- Spins with a robot's lidar and keeps dust and fingers off the ranging module, but leaves its view free.
- Datum: axis of rotation, upper face of the turntable.
- Turntable: 33.5 mm radius.
- Posts: at (±25.5, -8), tops at 13.7, with 1.6 mm pilot holes.
- Module: 34 mm wide, from y = 2 to 22, top at 15.2, on a board 40 mm wide. Laser and lens look toward +y from its front face, at x = -11 and 10, height 10.4, each 7 mm across.
- Fixed cap around it: 36.5 mm inner radius, ceiling at 20 when pressed down; from 16.5 up it then narrows to 34.2 mm.
- Speed 360 rpm.
- Dusty rooms; no stray reflections into the lens.
- 60,000 a year.

A cup over the module is enough: black ABS, injection moulded, with a wall of 1.5 mm. It takes the turntable's radius of 33.5 mm, which leaves 3 mm to the cap, and 1.9 mm at the upper edge, where the pressed cap narrows. At 19.2 mm high it clears the module by 2.5 mm inside and the pressed cap by 0.8 mm.

Laser and lens look through one opening, 38 mm wide at the foot and 16.2 mm high. One opening has no bar between the two beams, and it needs no clear pane that would gather dust and reflect. It runs down to the foot, so the mould's core can reach out through it without a slide. For that its sides lean 4°.

Two wells in the roof reach down to the posts. Their screw heads sink below the top, so nothing stands up toward the cap. The upper edge is rounded to 1.8 mm.

CAD program (CadQuery, mm):

```python
"""Lidar hood. Heights count from the floor under the robot; the turntable's upper face is at 74.3."""

import cadquery as cq

DRAFT = 0.6
SHUT_OFF = 4  # lean of the edges along which a mould's halves shut on each other
CORNER_R = 1  # inside corners between walls
CLEAR = {1.6: 1.8, 2: 2.3, 2.5: 2.8, 3: 3.3}
CAP_RIM_Z = 90.5
LIDAR_R = 33.5
LIDAR_TOP = 93.5
ROTOR_Z = 72.5
HOOD_SCREWS = [(-25.5, -8), (25.5, -8)]
HOOD_POST_Z = 88


def level(z):
    return cq.Workplane("XY", origin=(0, 0, z))


foot = ROTOR_Z + 1.8

hood = level(foot).circle(LIDAR_R).extrude(LIDAR_TOP - foot, taper=DRAFT).faces(">Z").edges().fillet(1.8)
cavity = (
    level(foot)
    .circle(LIDAR_R - 1.5)
    .extrude(LIDAR_TOP - 1.5 - foot, taper=DRAFT)
    .faces(">Z")
    .edges()
    .fillet(CORNER_R)
)
posts = (
    level(LIDAR_TOP - 1.5)
    .pushPoints(HOOD_SCREWS)
    .circle(7.4 / 2)
    .extrude(HOOD_POST_Z - (LIDAR_TOP - 1.5), taper=DRAFT)
)
head_pockets = (
    level(LIDAR_TOP)
    .pushPoints(HOOD_SCREWS)
    .circle(4.6 / 2)
    .extrude(HOOD_POST_Z + 1.5 - LIDAR_TOP, taper=DRAFT)
)
screw_holes = level(HOOD_POST_Z).pushPoints(HOOD_SCREWS).circle(CLEAR[2] / 2).extrude(1.5)
hood_window = level(foot).center(0, 25).rect(38, 30).extrude(CAP_RIM_Z - foot, taper=SHUT_OFF)

hood = (
    hood.cut(cavity)
    .union(posts)
    .cut(head_pockets)
    .cut(screw_holes)
    .cut(hood_window)  # laser and lens look out here
)

result = hood
```
